Between a robot's tool flange and a bought torch shock sensor goes a piece that joins two different patterns. The flange has a 64 mm recess 3 mm deep, six M5 threads on an 80 mm circle, 14 mm deep, and a 5 mm pin on that circle midway between two screws. The sensor, 94 mm across, has a 50 mm pilot 2.5 mm high, six M5 clearance holes on an 85 mm circle, turned 15° from the flange's, and a 5 mm pin in line with the first. Both are diamond pins, which only set the angle, and stand out 8.75 mm. An 18 mm cable passes through the middle. With the wrist bent, the robot's roll drive can put 108 N·m of bending on the joint, and the last axis 39 N·m of twist, and a replaced torch must return to its place. Yearly need: 300.

Everything here is round, so it is turned from aluminium bar, then drilled and tapped, and anodised. It is 100 mm across and 18 mm thick. The flange's screws enter from the sensor's side and sink into pockets 8 mm deep, which leaves 10 mm of metal under the heads and a flat face for the sensor. With the patterns 15° apart, 3.5 mm remains between a pocket and the next sensor thread. Those threads are 10 mm deep, twice the screw, as aluminium asks. Bending loads a flange screw with 4 × 108 / (6 × 0.08) = 900 N, little for M5. A 64 mm spigot, 2.5 mm high, and a 50 mm recess centre the two neighbours. One reamed 5 mm hole right through takes both pins, with 0.5 mm between their ends, so the torch's angle passes on without a second tolerance. The bore is 25 mm for the cable.

The model, in OpenSCAD:

```openscad
// Torch adapter.

$fn = 96;
eps = 0.5;

SLIP = 0.02;
PITCH = 0.8;  // M5
CLEAR = 5.5;
SINK = 10;
TOOL_CIRCLE = 80;
TOOL_PILOT = 64;
J6_SLEEVE_BORE = 25;
ADAPTER_D = 100;
ADAPTER_T = 18;
ADAPTER_SEAT = 8;
SENSOR_PILOT = 50;
SENSOR_CIRCLE = 85;
PILOT_DEEP = 3;
DOWEL = 5;
EDGE = 0.8;  // breaks the corners

SENSOR_SCREW = 5;
SENSOR_DEEP = 10;

// Places on a bolt circle.
module ring(circle, count, start = 0) {
    for (k = [0 : count - 1])
        rotate([0, 0, start + 360 * k / count])
            translate([circle / 2, 0, 0])
                children();
}

// A turned piece: its outside and its bore in one half section.
module adapter() {
    flange = ADAPTER_D / 2;
    spigot = (TOOL_PILOT - SLIP) / 2;
    pilot = SENSOR_PILOT / 2;
    bore = J6_SLEEVE_BORE / 2;
    top = ADAPTER_T + PILOT_DEEP - 0.5;

    rotate_extrude($fn = 192)
        polygon([
            // outside
            [flange - EDGE, 0],
            [flange, EDGE],
            [flange, ADAPTER_T - EDGE],
            [flange - EDGE, ADAPTER_T],
            [spigot, ADAPTER_T],
            [spigot, top - EDGE],
            [spigot - EDGE, top],
            // bore
            [bore + EDGE, top],
            [bore, top - EDGE],
            [bore, PILOT_DEEP + EDGE],
            [bore + EDGE, PILOT_DEEP],
            [pilot, PILOT_DEEP],
            [pilot, EDGE],
            [pilot + EDGE, 0]
        ]);
}

module through_hole(d) {
    translate([0, 0, -eps])
        cylinder(d = d, h = ADAPTER_T + 2 * eps);
}

// Tapped hole, drilled three pitches further; it ends in the drill's point.
module tap(size, deep, pitch) {
    core = size - pitch;
    drilled = deep + 3 * pitch;

    rotate_extrude()
        polygon([
            [0, -eps],
            [size / 2, -eps],
            [size / 2, deep],
            [core / 2, deep],
            [core / 2, drilled],
            [0, drilled + 0.18 * core]
        ]);
}

difference() {
    adapter();

    // flange screws and screw pockets
    ring(TOOL_CIRCLE, 6, 30) {
        through_hole(CLEAR);
        translate([0, 0, -eps])
            cylinder(d = SINK, h = ADAPTER_SEAT + eps);
    }

    // sensor screws
    ring(SENSOR_CIRCLE, 6, 15)
        tap(SENSOR_SCREW, SENSOR_DEEP, PITCH);

    // hole for both dowels
    ring(TOOL_CIRCLE, 1, 180)
        through_hole(DOWEL);
}
```
